This hollow shaft carries a dental turbine's wheel, bearings and bur chuck at 400,000 rpm. Measured rearward from the front bearing's front face, the bearings (bore 3.175 mm, inner rings 4.1 mm outside) occupy 0 to 2.78 and 7.13 to 9.91 mm, and the wheel (bore 3.5 mm) 3.98 to 6.98 mm, with a hub that reaches the rear bearing. A 0.2 mm thick disc of 3.15 mm bore sits ahead of 0, and a bush with a 2.37 mm plug enters the nose, its head seated 0.65 mm ahead of 0.

Inside, a collet has a 2.37 mm foot from 0.40 to 1.10 mm and a 2.52 mm body behind it, which is pushed forward with up to 40 N. A 2.68 mm strip rests against a face at 8.55 mm, clamped by a 2.71 mm ring that ends at 10.45 mm. The bur adds 2 N sideways, 10.45 mm ahead of 0. We need 10,000 a year, proof against steam.

Everything here must share one axis, so all three bores are cut in one holding, and journals and shoulders are ground true to them after hardening. I choose stainless 420, which hardens and stands steam.

The bore steps up toward the tail: 2.36, 2.53 and 2.70 mm. One step takes the collet's thrust and the other places the strip, so the chuck loads from behind.

Journals are 3.176 mm. Nose and tail drop to 3.16 mm, so the bearings slip over them. The wheel's seat is 3.515 mm, for a press fit. Its shoulder is 4.7 mm across but falls in a curve to 4.0 mm, so that it touches only the front inner ring.

The side load bends the shaft by 2 × 11.8 = 24 N mm at the front bearing's centre. Over a section modulus of 1.88 mm³ that is 13 MPa. The thin place is the tail, with a wall of 0.23 mm.

The part in CadQuery (millimetres):

```python
"""Spindle. Its shoulder places impeller and front bearing. Two steps in its bore stop collet and spring seat.
z points forward, to the bur, and z = 0 lies 1.35 mm ahead of the front bearing's front face."""

import cadquery as cq

EDGE = 0.05
FIT = 0.01  # a pressed land is this much over its bore, and a pilot this much under
BEARING_BORE = 3.175
BEARING_W = 2.78
JOURNAL_D = BEARING_BORE + 0.001  # R144 seats at the low limit of k5; the collet's foot swells the front one by 0.002
DAM_BORE = 3.15
NOSE_D, NOSE_L = DAM_BORE + FIT, 0.65  # the bearings slip over nose and tail
COLLAR_L = 0.7
SHOULDER_D, SHOULDER_L, SHOULDER_RIM, SHOULDER_R = 4.7, 1.2, 0.1, 2
HUB_D, HUB_L = 4, 0.15  # hub and shoulder bear on the inner rings only
NOSE_BORE, SPINDLE_BORE, TAIL_BORE = 2.36, 2.53, 2.7  # undersize 3/32 inch reamer, oversize 2.5 reamer, bored
WHEEL_W = 3
WHEEL_BORE = 3.5
WHEEL_SEAT_D = WHEEL_BORE + 0.015
BUR_IN = 9.9
BUSH_L = 1
COLLET_L = 8.05
FOOT_L = 0.7
SEAT_T = 0.2
RETAINER_L = 1.7
COLLET_X = -COLLAR_L - BUSH_L - EDGE - COLLET_L
STOP_X = COLLET_X + COLLET_L - FOOT_L
SEAT_X = -BUR_IN - SEAT_T
TAIL_X = SEAT_X - RETAINER_L
DAM_X = -COLLAR_L - NOSE_L
FRONT_X = DAM_X - BEARING_W
SHOULDER_X = FRONT_X - SHOULDER_L
HUB_X = SHOULDER_X - WHEEL_W
REAR_X = HUB_X - HUB_L

rim, land = (SHOULDER_D / 2, SHOULDER_X + SHOULDER_RIM), (HUB_D / 2, FRONT_X)
shoulder = (
    cq.Workplane("XZ")
    .moveTo(0, SHOULDER_X)
    .lineTo(SHOULDER_D / 2, SHOULDER_X)
    .lineTo(*rim)
    .radiusArc(land, -SHOULDER_R)
    .lineTo(0, FRONT_X)
    .close()
    .revolve(360, (0, 0, 0), (0, 1, 0))
)
nose = cq.Workplane("XY", origin=(0, 0, TAIL_X)).circle(NOSE_D / 2).extrude(-COLLAR_L - TAIL_X)
journal = (
    cq.Workplane("XY", origin=(0, 0, REAR_X - BEARING_W))
    .circle(JOURNAL_D / 2)
    .extrude(DAM_X - REAR_X + BEARING_W)
)
wheel_seat = (
    cq.Workplane("XY", origin=(0, 0, HUB_X))
    .circle(WHEEL_SEAT_D / 2)
    .extrude(WHEEL_W)
    .faces("<Z")
    .edges()
    .chamfer(EDGE)
)

result = (
    shoulder.union(nose)
    .union(journal)
    .union(wheel_seat)
    .faces("<Z")
    .workplane()
    .cboreHole(NOSE_BORE, SPINDLE_BORE, STOP_X - TAIL_X)
    .faces("<Z")
    .workplane()
    .hole(TAIL_BORE, -BUR_IN - TAIL_X)
    .faces("<Z or >Z")
    .edges()
    .chamfer(EDGE)
)
```
